The sweeping roller of a robot vacuum needs its soft outer layer. It goes on an ABS tube, 20 mm outside and 154 mm long.

The roller turns at 1,200 rpm inside a chamber of 21.5 mm radius, with the floor 20 mm below its axis. A guard closes the chamber from below; its rear wall comes within 19.94 mm of the axis, and its comb within 20.15. Roller, chamber and guard float together, and can sink 1.7 mm to stay on the floor. It throws dirt rearward into an opening only 60 mm wide, near the middle. A fixed bar, 1.6 mm wide, crosses under the middle of the roller and comes within 13.7 mm of the axis.

Two bristle strips, 3.6 mm wide, are glued on afterwards. They start at 110° and 290° in the middle and follow whatever line you choose toward the ends.

Torque is 0.08 N m, or 0.25 when it jams. It meets hair, grit and damp, and should run without thumping. 200,000 a year.

Dirt from 154 mm has to leave through 60, so the vanes form a V whose ends touch the floor first and sweep inward. Each turns 64° from the middle to its end.

Four vanes start at 0°, 40°, 180° and 220°, which leaves room for the bristles. Vanes and bristles together leave gaps of only 6° in a turn, so something is nearly always at the floor, which limits thumping.

The sleeve is TPE, injected over the tube, which carries the torque without a key. Its wall is 1.5 mm. The vanes reach 19.6 mm, 1.9 mm clear of the chamber's upper part. They taper from about 2.3 to 1.4 mm, so they bend at the tip over grit, and bend out of the mould as it opens. At 19.9 mm they would reach just to the floor, but pass the guard's rear wall with only 0.03 mm to spare, and rub there at the least runout. At 19.6 mm they leave 0.3 mm at the wall, and the roller sinks 0.4 mm of its 1.7 to reach the floor. The guard's rubber lip, behind the roller and 0.4 mm above the floor, comes down 0.5 mm with it and would drag, so its designer is asked to make its blade 0.5 mm shorter.

In the middle they part by 3.4 mm, down to a radius of 12.1, which clears the bar by 0.9 mm a side and 1.6 below.

The part in build123d (millimetres):

```python
"""Roller sleeve. Its axis is z, with z = 0 in the middle; seen from +z, the driven end, it turns counterclockwise."""

import math
from build123d import *

DRAFT = 0.6
ROLLER_R = 20
ROLLER_L = 156
CORE_R = 10
VANE_TWIST = 64
VANE_R = 19.6  # the guard's rear wall comes within 19.94 of the axis
VANE_ANGLES = (0, 40, 180, 220)
CORD_BAR_W = 1.6


def face_of(edges):
    face = Face(Wire(edges))
    return face if face.normal_at().Z > 0 else -face


def disc(r, at=(0, 0)):
    return Face(Wire.make_circle(r, Plane(origin=(*at, 0))))


def polygon(*corners):
    """A corner with a third number is rounded to that radius."""
    edges, ends = [], []
    for k, (x, y, *r) in enumerate(corners):
        here = Vector(x, y)
        back, on = ((Vector(*corners[i % len(corners)][:2]) - here).normalized() for i in (k - 1, k + 1))
        half = math.radians(back.get_angle(on)) / 2
        reach = r[0] / math.tan(half) if r and r[0] else 0
        ends.append((here + back * reach, here + on * reach))
        if reach:
            edges.append(Edge.make_three_point_arc(ends[-1][0], here + (back + on).normalized() * (r[0] / math.sin(half) - r[0]), ends[-1][1]))
    return face_of(edges + [Edge.make_line(ends[k - 1][1], ends[k][0]) for k in range(len(ends)) if (ends[k - 1][1] - ends[k][0]).length > 1e-6])


def swung(outline, angle, at=(0, 0)):
    return Pos(*at) * Rot(0, 0, angle) * outline


FRONT = Plane.XZ  # sketch in x and z; heights run toward -y


def prisms(outlines, start, end, draft=DRAFT, on=Plane.XY):
    """Outlines as drawn at height start, narrowing by the draft toward end; with the usual draft, straight if 3 high or less."""
    out = []
    for face in (f for outline in (outlines if isinstance(outlines, list) else [outlines]) for f in outline.faces()):
        solid = Solid.extrude(Pos(0, 0, start) * face, (0, 0, end - start))
        if abs(draft) >= 1 or draft and abs(end - start) > 3:
            solid = solid.draft([f for f in solid.faces() if f.bounding_box().size.Z > 0.1], Plane((0, 0, start), z_dir=(0, 0, end - start)), draft)
        out.append(on.location * solid)
    return out


def lathed(profile, at=(0, 0), start=0, arc=360):
    """A profile of (radius, height) about an upright axis."""
    return Pos(*at) * Rot(0, 0, start) * Solid.revolve(FRONT.location * polygon(*profile), arc, Axis.Z)


def pad(outlines, start, end, draft=DRAFT, on=Plane.XY):
    add(prisms(outlines, start, end, draft, on))


def pocket(outlines, start, end, draft=DRAFT, on=Plane.XY):
    add(prisms(outlines, start, end, draft, on), mode=Mode.SUBTRACT)


def bore(outlines, start, end, on=Plane.XY):
    """A hole through a wall, or a seat: no draft."""
    pocket(outlines, start, end, 0, on)


def remove(solids):
    add(solids, mode=Mode.SUBTRACT)


SLEEVE_R = CORE_R + 1.5


def chevron(section, twist=VANE_TWIST, half=ROLLER_L / 2 - 1):
    """A section twisted from the roller's middle toward both ends: a V."""
    one = Solid.extrude_linear_with_rotation(section, (0, 0, 0), (0, 0, half), twist)
    return [one, one.mirror(Plane.XY)]


with BuildPart() as sleeve:
    pad(disc(SLEEVE_R), 1 - ROLLER_L / 2, ROLLER_L / 2 - 1, 0)
    for a in VANE_ANGLES:
        add(chevron(swung(polygon((CORE_R + 0.5, -1.2), (VANE_R, -0.7), (VANE_R, 0.7), (CORE_R + 0.5, 1.2)), a)))
    bore(disc(CORE_R), -ROLLER_L / 2, ROLLER_L / 2)
    half = CORD_BAR_W / 2 + 0.9  # the vanes part over the guard's bar
    remove(lathed([(SLEEVE_R + 0.6, -half), (ROLLER_R + 1, -half - 0.2), (ROLLER_R + 1, half + 0.2), (SLEEVE_R + 0.6, half)]))

result = sleeve.part
```
